Ash and dust must stay out of the USB socket on a furnace's control panel. The socket is used only now and then, to log a run, so it needs a cover that can't get lost.

Take the middle of the socket's window, on the panel's front face, as datum. The window is 8 mm wide and 15.5 mm high, in a wall 2.5 mm thick. A 2.9 mm hole, 14 mm above the datum, is there to hold the cover. The display's pane starts 9 mm to the right.

A fingernail should open the cover with 1 to 2 N. It has to swing up by at least 90° to let a memory stick in, and it must stay shut by itself. The panel stays cool, and is wiped with 70% ethanol. It should go on from the front without tools or glue. We need 1,500 a year.

Cover, hinge, plug and anchor can be one piece if the material is soft enough, so I mould the flap in TPE. The tool is small.

The hinge is a groove that leaves 0.7 mm of material over a length of 1.2 mm. Opened by 90°, its skin stretches by 0.7 x 1.57 / (2 x 1.2) = 46%. TPE takes that; a rigid plastic would crack.

The groove is cut into the back face, 1.7 mm deep, so that the 0.7 mm skin lies at the front and the groove opens as the flap lifts. Cut from the front, it would lie on the inside of the fold, and its walls, 1.7 mm high and 1.2 mm apart, would meet after about 35°, far short of the 90° needed.

Above the hinge, a 2.8 mm stem passes the panel's hole. Its barb, 3.8 mm across, squeezes through the 2.9 mm hole and opens behind the wall, so the flap stays on the furnace.

A plug 0.8 mm deep keeps it shut. It is 8.4 mm wide in the 8 mm window and is squeezed by 0.2 mm at each side. In height it has 1 mm of play, so only the sides grip and the pull stays light.

The plate is 12 x 27 mm and 2.4 mm thick. It reaches 2.75 mm below the window, which gives a fingernail an edge, and stays 3 mm clear of the pane.

The model, in build123d:

```python
"""USB flap."""

from build123d import *

FASCIA_WALL = 2.5
USB_WINDOW = (8, 15.5)
FLAP = (12, 27, 2.4)
FLAP_HINGE = 11.5
CUT = Mode.SUBTRACT


def block(xs, ys, zs, mode=Mode.ADD):
    with Locations((sum(xs) / 2, sum(ys) / 2, sum(zs) / 2)):
        Box(*(abs(b - a) for a, b in (xs, ys, zs)), mode=mode)


def turned(*profile):
    """A solid of revolution about z, from (r, z) points."""
    with BuildPart() as piece:
        with BuildSketch(Plane.XZ):
            Polygon(*profile, align=None)
        revolve()
    return piece.part


w, h, t = FLAP
with BuildPart() as flap:
    with BuildSketch(), Locations((0, 3)):
        RectangleRounded(w, h, 2)
    extrude(amount=t, taper=3)
    block((-w, w), (FLAP_HINGE - 0.6, FLAP_HINGE + 0.6), (0, t - 0.7), CUT)  # living hinge: the groove at the back opens as the flap lifts
    with BuildSketch():  # plug and barbed anchor
        RectangleRounded(USB_WINDOW[0] + 0.4, USB_WINDOW[1] - 1, 1)
    extrude(amount=-0.8)
    with Locations((0, FLAP_HINGE + 2.5)):
        add(turned((0, 0), (1.4, 0), (1.4, -FASCIA_WALL), (1.9, -FASCIA_WALL), (1, -FASCIA_WALL - 2), (0, -FASCIA_WALL - 2)))

result = flap.part
```
